Two hand levers work the main and the earthing switch of a 10 kV kiosk, and each turns one of these cranks (300 a year) through 150° on a 19.9 mm axle, with up to 250 N at 263 mm. Angles count from the push rod's pin, 50.7 mm from the axle, in the sense in which the lever comes down: with the lever up, a fixed 8 mm stop dowel stands at 275°, 30 mm out, and a 10 mm padlock hole in the fixed plate at 190°, 52 mm out. A sliding bar between the cranks, 22 mm wide with round ends and 8.5 mm of travel, points at the axle from 100° when that switch is off, its end 58 mm out, and must let only one switch leave off; the crank has 13 mm between the plate and the rod, which sweeps across the axle's end, and a wall stands 71 mm from the axle.

One plate does four jobs: crank, stop, interlock and padlock point. All are outlines or holes, so it is laser-cut from 12.7 mm S235, which fits the 13 mm space, and zinc-plated.

The rim has a radius of 66 mm, 5 mm clear of the wall. Its notch is 8 mm deep, so the bar's travel of 8.5 mm takes its end 0.5 mm clear of the rim. It is cut to a 30 mm radius, so its sloping flanks push the bar out as the disc turns. The bar can only move if the other disc's notch faces it; otherwise it blocks the handle.

A curved slot 9.2 mm wide, 30 mm from the axle, runs over the dowel, and its ends stop the handle after about 150°. There the dowel takes 250 x 263 / 30 = 2.2 kN. Two 10 mm holes at 190° and 40° let a padlock hold either end position.

The M8 thread for the rod's pin uses the full thickness. The 20 mm bore is deep enough for the axle to end 5 mm below the face and be welded in that recess, so the rod passes freely.

The part in FreeCAD (millimetres):

```python
"""Drive disc. Crank for the rod, and blocking plate: the interlock bar must lie in its notch before the other disc can turn."""

import FreeCAD as App
import Part
from FreeCAD import Vector
from math import acos, cos, degrees, radians, sin

FLAT_13 = 12.7
JOURNAL = 20
HANDLE_SWING = 150
EARTH_ROD_SLOPE = -20
QUADRANT_R = 95
QUADRANT_SWING = 62
DISC_R, DISC_T, DISC_NOTCH, NOTCH_R, DISC_STOP_R, DISC_SLOT, DISC_ARC = 66, FLAT_13, 8, 30, 30, 9.2, HANDLE_SWING - 1.5
DISC_STOP_TURN = -70
DISC_PIN_R = QUADRANT_R * sin(radians(QUADRANT_SWING / 2)) / sin(radians(HANDLE_SWING / 2))
PADLOCK_HOLE, PADLOCK_R, PADLOCK_TURN = 10, 52, 205


def holes(d, points):
    """Cylinders for through holes at points of the disc."""
    return [Part.makeCylinder(d / 2, DISC_T, point - Vector(0, 0, DISC_T / 2)) for point in points]


def turn(point, by):
    """A point turned about the origin by degrees."""
    c, s = cos(radians(by)), sin(radians(by))
    return Vector(point[0] * c - point[1] * s, point[0] * s + point[1] * c, 0)


def plate(arcs):
    """A closed outline of arcs, as thick as the disc and centred on XY."""
    face = Part.Face(Part.Wire([arc.toShape() for arc in arcs]))
    face.translate(Vector(0, 0, -DISC_T / 2))
    return face.extrude(Vector(0, 0, DISC_T))


NOTCH_LEAN = (180 - HANDLE_SWING + EARTH_ROD_SLOPE) / 2
HANDLE_UP, DISC_TURN = 180 - HANDLE_SWING / 2, 90 - HANDLE_SWING / 2

# Rim and notch meet at half the notch's opening angle to either side of its middle
notch_turn = HANDLE_UP - NOTCH_LEAN
notch_x = DISC_R - DISC_NOTCH + NOTCH_R
notch_half = degrees(acos((DISC_R**2 + notch_x**2 - NOTCH_R**2) / (2 * DISC_R * notch_x)))
notch_start = turn((DISC_R, 0), notch_turn - notch_half)
notch_end = turn((DISC_R, 0), notch_turn + notch_half)
disc = plate([
    Part.Arc(notch_end, turn((DISC_R, 0), notch_turn + 180), notch_start),
    Part.Arc(notch_start, turn((DISC_R - DISC_NOTCH, 0), notch_turn), notch_end),
])

slot_mid = 270 + DISC_STOP_TURN
slot_start, slot_end = slot_mid - DISC_ARC / 2, slot_mid + DISC_ARC / 2
slot_in, slot_out = DISC_STOP_R - DISC_SLOT / 2, DISC_STOP_R + DISC_SLOT / 2
slot = plate([
    Part.Arc(turn((slot_out, 0), slot_start), turn((slot_out, 0), slot_mid), turn((slot_out, 0), slot_end)),
    Part.Arc(turn((slot_out, 0), slot_end), turn((DISC_STOP_R, DISC_SLOT / 2), slot_end), turn((slot_in, 0), slot_end)),
    Part.Arc(turn((slot_in, 0), slot_end), turn((slot_in, 0), slot_mid), turn((slot_in, 0), slot_start)),
    Part.Arc(turn((slot_in, 0), slot_start), turn((DISC_STOP_R, -DISC_SLOT / 2), slot_start), turn((slot_out, 0), slot_start)),
])  # its ends stop the handle

cuts = [slot]
cuts += holes(JOURNAL, [Vector(0, 0, 0)])
cuts += holes(8, [Vector(DISC_PIN_R, 0, 0)])
cuts += holes(PADLOCK_HOLE, [turn((PADLOCK_R, 0), PADLOCK_TURN - DISC_TURN - by) for by in (0, HANDLE_SWING)])  # a padlock holds it at either end

result = disc.cut(cuts)
Part.show(result)
```
